The piston divides the two chambers of a 32 mm air cylinder and carries a ring magnet for end-position switches. All distances are from the rod shoulder it sits against.

- Rod: shank 10.47 mm with a small root radius at the shoulder; shoulder face 15.3 mm across. Anaerobic compound seals the shank in the piston.
- Bore: 32 mm; the rods guide the piston, which must not touch the wall.
- Seal: bought, double-acting, 32 x 24 x 2.6.
- Magnet: 31 x 19 x 5, starting at 7 mm.
- Spacer: meets the piston at 9 mm, face 18.2 mm across, and clamps it with 7.5 kN.
- Cover: at stroke end a 24 mm stop strikes the shoulder side, with up to 0.025 J.
- Pressure 1.0 MPa from either side, proof 1.6.

Low moving mass matters, because the stop's energy limit sets the speed, and steel would disturb the magnet. The piston is therefore turned from 6061-T6.

The disc is 6.5 mm thick and 31.7 across, about 0.15 mm clear of the bore all round. Its seal groove, 3.3 wide with a 24 mm floor, leaves 1.6 mm walls. The cover's stop is also 24 mm across, so the blow goes into the solid hub and not into a groove wall. A 28 mm pad stands 0.5 mm proud on that side.

An 18.8 mm spigot, 2 mm long, centres the magnet and meets the spacer. The clamp force runs through it: 7,500 N on 163 mm² is 46 MPa, and the magnet carries none. The rod shoulder presses harder, on the ring between 11.7 and 15.3 mm: 7,500 N on 76 mm² is 98 MPa, still well below the 240 MPa that 6061-T6 bears before it yields.

The hole is reamed to 10.5 mm for the shank. The compound fills the 0.03 mm of play, so that no air passes along the shank from one chamber to the other. Its mouth opens to 11.7 mm at the shoulder, to clear the root radius.

The part in build123d (millimetres):

```python
"""Piston."""

from build123d import *

PISTON_D, PISTON_DISC, PISTON_PAD_D, PISTON_PAD = 31.7, 6.5, 28, 0.5
PISTON_GROOVE_D, PISTON_GROOVE_W = 24, 3.3
SPIGOT_D = 18.8
PISTON_SPIGOT = 2
PISTON_LEN = PISTON_PAD + PISTON_DISC + PISTON_SPIGOT
EDGE = 0.3  # chamfer of turned edges
PILOT_D = 10.5


def half_section(points):
    """A turned outline from (diameter, z) corners, to be revolved about z."""
    with BuildSketch(Plane.XZ) as section:
        with BuildLine():
            Polyline([(d / 2, z) for d, z in points], close=True)
        make_face()
    return section.sketch


def groove_section(outer, inner, start, width):
    return half_section([(inner, start), (outer, start), (outer, start + width), (inner, start + width)])


def stud_hole(length):
    """The reamed hole of piston and spacer, from its far mouth back to z = 0, where it clears the root of the stud."""
    return [(PILOT_D + 2 * EDGE, length), (PILOT_D, length - EDGE), (PILOT_D, 2 * EDGE), (PILOT_D + 4 * EDGE, 0)]


back = PISTON_PAD + PISTON_DISC
section = half_section([
    (PISTON_PAD_D, 0), (PISTON_PAD_D, PISTON_PAD), (PISTON_D - 2 * EDGE, PISTON_PAD), (PISTON_D, PISTON_PAD + EDGE), (PISTON_D, back - EDGE),
    (PISTON_D - 2 * EDGE, back), (SPIGOT_D, back), (SPIGOT_D, PISTON_LEN - EDGE), (SPIGOT_D - 2 * EDGE, PISTON_LEN), *stud_hole(PISTON_LEN)])
groove = groove_section(PISTON_D, PISTON_GROOVE_D, PISTON_PAD + (PISTON_DISC - PISTON_GROOVE_W) / 2, PISTON_GROOVE_W)
with BuildPart() as piston:
    revolve(section, Axis.Z)
    revolve(groove, Axis.Z, mode=Mode.SUBTRACT)

result = piston.part
```
